- Two of these carry a steel guide angle beside a conveyor belt and let it be shifted across the belt.
- Datum: the belt's middle, y outward, with the guide fully back.
- The guide's upright leg is 4 mm thick, from y 49 to 53. Its flat leg runs on to y 69, and its upper face is level with the support. The part is welded to this guide.
- The support is a flat steel face from y 70 to 110. A fixed M8 screw stands in it at y 85, with a washer 24 mm across.
- Shift: 30 mm toward the belt, with a definite stop at both ends.
- Timber may press on the guide with 110 N.
- Wood dust; 200 a year.

The guide has to slide 30 mm and then be held by one screw, so I make a flat tab with a slot. It is laser-cut from 4 mm S235, the thickness of the guide it is welded to.

It starts at y 53 against the upright leg and lies on the flat leg for 16 mm, which gives the welds their length. It is 72 mm long in all and ends at y 125.

The slot is 9 mm wide for the M8 screw and 38 mm long, the 30 mm of travel plus the screw's 8. Its ends are thus the two stops. It begins 4 mm inward of the screw's centre when the guide is back, and 6 mm of steel remain beyond its outer end.

The width is 30 mm, so there are 10.5 mm beside the slot and the 24 mm washer stays within the tab's width. With the guide fully in, the tab still lies on the support for 25 mm. Corners are rounded to 2 mm. It is painted with the guide.

The model, in build123d:

```python
"""Guide tab.

The origin is the screw's centre on the support's face, with the guide fully back: 85 mm outward of the belt's middle.
y points outward and z up.
"""

from functools import cache
from build123d import *

CLEAR = {4: 4.5, 5: 5.5, 6: 6.6, 8: 9}
PLATE_R = 2
GUIDE_Y = 49
GUIDE_T = 4
GUIDE_TAB_W, GUIDE_TAB_L, GUIDE_TAB_T, GUIDE_SCREW_Y, GUIDE_TRAVEL = 30, 72, 4, 85, 30


def bolt_slot(d, travel):
    return travel + d, CLEAR[d]


@cache
def make_guide_tab():
    with BuildPart() as tab:
        with BuildSketch():
            with Locations((0, GUIDE_Y + GUIDE_T - GUIDE_SCREW_Y)):
                RectangleRounded(GUIDE_TAB_W, GUIDE_TAB_L, PLATE_R, align=(Align.CENTER, Align.MIN))
            with Locations((0, GUIDE_TRAVEL / 2)):
                SlotOverall(*bolt_slot(8, GUIDE_TRAVEL), rotation=90, mode=Mode.SUBTRACT)
        extrude(amount=GUIDE_TAB_T)
    return tab.part


result = make_guide_tab()
```
